Under a drone's canopy, four small electronic units (193 g together, two of them warm voltage regulators) need a shelf over the opening in the top deck. With the origin at the shelf's centre, M3 posts stand at (±62, ±62) mm; the units lie at y = 58, 22, −30 and −61, are 47 mm wide and 24, 40, 34 and 24 mm long, and have an M3 screw ear at x = ±28, which ends at x = ±32.5. Leads up to 4 mm thick rise at x = ±44 and ±58, within 35 mm of the middle in y, and others loop past the front and rear edges, so these two edges stay within 80 mm of the centre in y; the yearly need is 100.

This is a flat shelf with many leads to pass, so it is laser cut from 2 mm 6061 sheet. Aluminium also spreads the regulators' heat.

A square of 150 mm holds all four units in one column and leaves 5 mm to the looping leads. Its corners are rounded to 14 mm. Four slots, 80 x 8 mm, lie exactly where the leads rise. They reach 5 mm past the outermost leads, and they let air through the shelf. A 4 mm lead has only 2 mm to spare on each side, and on an edge left as the laser cuts it, vibration can chafe it through. Both edges of every slot are therefore broken by 0.5 mm after cutting, and each lead wears a braided sleeve where it passes, tied to it at both ends. With a wall of 0.5 mm the sleeve leaves 1.5 mm on each side. Between the units' ears and the nearest slot's broken edge 7 mm of flat plate remains.

The eight unit screws need threads that a 2 mm sheet can't give, so clinch nuts are pressed into 4.2 mm holes from below. A unit can then be changed from above without holding a nut. The posts' screws pass through plain 3.4 mm holes.

The part in build123d (millimetres):

```python
"""Cover plate."""

from build123d import *

PLATE_T = 2
CLEAR = {2.5: 2.9, 3: 3.4, 4: 4.5, 5: 5.5}  # ISO 273 medium clearance holes
CLINCH = {3: (4.2, 6.3, 1.5), 4: (5.4, 7.9, 2)}  # self-clinching nuts: hole, outside, height
COVER_SIZE = (150, 150)
COVER_POSTS = [(x, y) for x in (-62, 62) for y in (-62, 62)]
COVER_SLOTS, COVER_SLOT = (-58, -44, 44, 58), (80, 8)
SLOT_BREAK = 0.5  # both edges of every slot are broken, where leads pass
RADIO_Y = 22
REGULATOR_Y = -30
FLIGHT_SUPPLY_Y = -61
HEADING_Y = 58
UNIT_EAR_X = 28


def holes_at(places, d):
    with Locations(*places):
        Circle(d / 2, mode=Mode.SUBTRACT)


UNIT_SCREWS = [(side * UNIT_EAR_X, y) for y in (RADIO_Y, REGULATOR_Y, HEADING_Y, FLIGHT_SUPPLY_Y) for side in (-1, 1)]

with BuildPart() as plate:
    with BuildSketch():
        RectangleRounded(*COVER_SIZE, 14)
        with Locations(*[(x, 0) for x in COVER_SLOTS]):
            SlotOverall(*COVER_SLOT, rotation=90, mode=Mode.SUBTRACT)
        holes_at(COVER_POSTS, CLEAR[3])
        holes_at(UNIT_SCREWS, CLINCH[3][0])
    extrude(amount=PLATE_T)
    rims = [wire for face in plate.faces().filter_by(Axis.Z) for wire in face.inner_wires() if wire.length > COVER_SLOT[0]]  # the slots', not the holes'
    chamfer([edge for rim in rims for edge in rim.edges()], SLOT_BREAK)

result = plate.part
```
